The rear end of a slide's aluminium body is open, with a belt and two pulleys turning inside. This part closes it. Sizes are from the body's centreline and its mounting face.

- Body end: 62 mm wide up to 7 mm height, 61.4 mm up to 25 mm, then sloping in to ridges at 27.5 mm. Between the ridges a deck lies at 22.5 mm. The sides of the 62 mm wide foot are datum faces, by which the body can be set against a fence.
- A guide rail, 18 mm wide with its base at 21.5 mm, stands 1.5 mm out of the body's end.
- Threads: four M2, at 27.5 mm either side and 3.0 and 19.6 mm up.
- The nearest pulley ends 1.2 mm inside the body.
- The mounting face must sit flat on the machine, and nothing should stand out behind the rail.
- No load but handling; dry indoor air. 1,500 a year.

Nothing loads this cover, so a flat laser-cut plate of 5052-H32 will do, tumbled and anodised. The pulley stays 1.2 mm clear without any dishing.

The sheet is 1.5 mm, which brings it level with the rail's end. That is also enough for countersunk M2 heads: from 4.48 mm down to the 2.4 mm hole the cone is 1.04 mm deep, which leaves 0.46 mm of straight hole.

The outline follows the body except at the foot. The foot is raised by 0.3 mm, so that the cover can't hold the body off the machine. The sides have the same relief: the cover is 61.4 mm wide over the lowest 7 mm too, which sets it 0.3 mm in from each datum face. At 62 mm it would be flush with them, and if it sat only 0.1 mm to one side it would stand proud and hold the body off a fence. The notch for the rail is 18.6 mm wide and starts 0.3 mm below the rail's base, so the cover never touches the rail.

The part in build123d (millimetres):

```python
"""Rear cover, lying on its inner face: x runs across from the body's centreline, y up from the mounting face."""

from build123d import *

CLEAR = {1.6: 1.8, 2: 2.4, 3: 3.4, 4: 4.2, 5: 5.5}
SUNK_HEAD = {2: (4.48, 1.3), 3: (6.72, 2)}
EDGE = 0.3  # the foot's lift, and the gap beside and below the rail
BODY_W = 62
DECK_Z = 22.5
DATUM_STEP = 0.3  # the body's datum strips stand out this far at the foot of each side; the cover leaves them clear
WALL_Y = BODY_W / 2 - DATUM_STEP
SHOULDER_Z, RIDGE_Z = 25, 27.5
RIDGE_OUT, RIDGE_IN = 28.2, 27
LEDGE_OUT, LEDGE_IN, LEDGE_Z, DECK_Y = 25, 23.5, 24.5, 21.7
MOTOR_Z = 11.3
COVER_T = 1.5
COVER_HOLES = [(side * 27.5, MOTOR_Z + up * 8.3) for side in (-1, 1) for up in (-1, 1)]
RAIL_W = 18
RAIL_H = 6
RAIL_Z = 21.5


def mirrored(half):
    return half + [(-y, z) for y, z in reversed(half)]


def body_outline(foot=0):
    """The outline of the body's end, without the datum strips."""
    return mirrored([(WALL_Y, foot), (WALL_Y, SHOULDER_Z), (RIDGE_OUT, RIDGE_Z),
                     (RIDGE_IN, RIDGE_Z), (LEDGE_OUT, LEDGE_Z), (LEDGE_IN, LEDGE_Z), (DECK_Y, DECK_Z)])


with BuildPart() as cover:
    with BuildSketch():
        Polygon(*body_outline(foot=EDGE), align=None)
        with Locations((0, RAIL_Z - EDGE)):
            Rectangle(RAIL_W + 2 * EDGE, RAIL_H, align=(Align.CENTER, Align.MIN), mode=Mode.SUBTRACT)
    extrude(amount=COVER_T)
    with Locations(*[(y, z, COVER_T) for y, z in COVER_HOLES]):
        CounterSinkHole(CLEAR[2] / 2, SUNK_HEAD[2][0] / 2, counter_sink_angle=90)

result = cover.part
```
